- When an indoor robot backs into its dock, a spring-loaded electrode presses on this piece and charges the battery: 29.4 V and 7 A, behind a 10 A fuse.
- It lies on the flat rear face of an insulating block. On the piece's centreline the block has a row of three holes, 20 mm apart.
- The outer two holes are for M4 screws. The middle one holds a brass sleeve of 8 mm diameter, flush with the face, which takes the current through the block; an M4 screw clamps it.
- A second contact lies 18 mm above or below, centre to centre, and must stay clear of this one.
- Both show through an opening in the robot's cover, 64 mm wide and 36 mm high.
- The electrode may land anywhere along the length and must not catch.
- Two in each robot, 300 a year; indoor air, many dockings a day.

The electrode needs a smooth, conductive face that does not tarnish. Copper gives the conduction and 8 µm of nickel keeps the surface sound. The piece is cut by laser from 4 mm sheet; its section of 14 x 4 mm carries 7 A at about 0.13 A/mm², so heating is no concern.

It is 60 mm long and 14 mm high. That leaves 2 mm to the opening all round, and 4 mm of air between the two contacts. The corners have a 2 mm radius.

All three M4 holes are countersunk to 9 mm, so no screw head stands in the electrode's way. The countersink takes 2.25 mm of the thickness and leaves 1.75 mm under it. The middle screw pulls the copper straight onto the brass sleeve, so the current passes from metal to metal.

The part in CadQuery (millimetres):

```python
"""Charging contact."""

import cadquery as cq

CLEAR = {3: 3.4, 4: 4.5, 5: 5.5, 6: 6.6, 8: 9}
SINK = {4: 9, 5: 11.2, 8: 18}  # countersinks for ISO 10642
CONTACT_L = 60
CONTACT_W = 14
CONTACT_T = 4
CONTACT_SCREW_Y = 20

result = (
    cq.Workplane("XY")
    .box(CONTACT_L, CONTACT_W, CONTACT_T, centered=(True, True, False))
    .edges("|Z")
    .fillet(2)
    .faces(">Z")
    .workplane(origin=(0, 0, CONTACT_T))
    .pushPoints([(s * CONTACT_SCREW_Y, 0) for s in (-1, 0, 1)])
    .cskHole(CLEAR[4], SINK[4], 90)
)
```
